Design one sheet of a motor's rotor core. Sheets are stacked to 28 mm, and we need about 1.12 million a year.
- The core turns between magnets whose inner radius is 12.5 mm.
- Shaft: 3.175 mm at both ends, with a 3.3 mm knurl in the middle that must grip the core.
- The commutator has five bars. Five coils of 70 turns, 0.25 mm wire, are wound from outside; each slot takes two coil sides and a 0.25 mm liner.
- Flux is 0.25 mWb a pole, at up to about 8,000 rpm.
- The core must reach the bench as one pack, since nobody will stack loose sheets there.

The field reverses in the rotor at every half turn, so the core is coated electrical steel, 0.5 mm thick, punched in a progressive die. A diameter of 24 mm leaves a 0.5 mm air gap.

Five coils on five bars ask for five slots. The teeth are 3 mm wide; if two share a pole's flux, they see 0.25/(2 × 3 × 28) × 1,000 = 1.5 T. Shoes 1.3 mm thick hold the wire in, and a 2.2 mm mouth lets it pass during winding. Corners are rounded to 0.35 mm. The 3.2 mm bore slips over the shaft's end and grips on the knurl.

Each tooth has a half-sheared dimple, 0.25 mm deep. Its peg is 1.22 mm and the pit 1.20 mm, so each sheet presses into the next inside the die. That 0.02 mm must be proved at the tool's try-out.

If every sheet had pegs, each pack would lock to the next as well, and none would leave the die by itself. A pack is 28/0.5 = 56 sheets, so one sheet in 56 is a parting sheet: five punches come in for it alone and pierce 1.20 mm holes through it in place of the dimples. That sheet has no pegs, so the packs part there, while its neighbour's pegs still grip in its holes. The program builds both sheets; its result is the common one.

The part in CadQuery (millimetres):

```python
"""Lamination."""

import cadquery as cq

PRESS = 0.02  # interference, on the diameter
ROTOR_BORE = 3.2
SLOTS = 5
SLOT_PITCH = 360 / SLOTS
ROTOR_D, YOKE_D, TOOTH_W, SHOE_T, SLOT_MOUTH = 24, 8, 3, 1.3, 2.2
LAMINATION_T = 0.5
DIMPLE_D, DIMPLE_H, DIMPLE_R = 1.2, LAMINATION_T / 2, 9.5  # a half-shear in each tooth locks sheet to sheet
DIMPLE_PEG_D = DIMPLE_D + PRESS  # the die is wider than its punch, so each peg is tight in the next sheet's pit


def rotor_outline(height, lap=0):
    """Five teeth with their shoes and a slot on +x; lap widens the teeth."""
    slots = (
        cq.Workplane("XY")
        .polarArray(ROTOR_D / 2, 0, 360, SLOTS)
        .rect(4 * SHOE_T, SLOT_MOUTH)
        .extrude(height)
    )
    shoes = (
        cq.Workplane("XY")
        .circle(ROTOR_D / 2 - lap)
        .circle(ROTOR_D / 2 - SHOE_T - lap)
        .extrude(height)
        .cut(slots)
    )
    # each tooth runs from inside the yoke to the middle of its shoe
    teeth = (
        cq.Workplane("XY")
        .polarArray((ROTOR_D + YOKE_D) / 4 - SHOE_T / 2, SLOT_PITCH / 2, 360, SLOTS)
        .rect((ROTOR_D - YOKE_D) / 2, TOOTH_W + 2 * lap)
        .extrude(height)
    )
    return (
        cq.Workplane("XY")
        .circle(YOKE_D / 2 + lap)
        .extrude(height)
        .rotate((0, 0, 0), (0, 0, 1), SLOT_PITCH / 2)  # the seam lies inside a tooth
        .union(teeth)
        .union(shoes)
        .edges("|Z")
        .fillet(0.35)
    )


def dimples(d, height):
    """One cylinder in each tooth of the rotor."""
    return (
        cq.Workplane("XY")
        .polarArray(DIMPLE_R, SLOT_PITCH / 2, 360, SLOTS)
        .circle(d / 2)
        .extrude(height)
    )


def make_lamination(parting=False):
    """One sheet; a parting sheet has holes in place of its dimples, so it doesn't lock to the next pack."""
    sheet = (
        rotor_outline(LAMINATION_T)
        .faces(">Z")
        .workplane(origin=(0, 0, 0))
        .hole(ROTOR_BORE)
    )
    if not parting:
        sheet = sheet.union(dimples(DIMPLE_PEG_D, LAMINATION_T + DIMPLE_H))
    return sheet.cut(dimples(DIMPLE_D, LAMINATION_T if parting else DIMPLE_H))


parting_sheet = make_lamination(parting=True)  # one in each pack of 56
result = make_lamination()  # the other 55
```
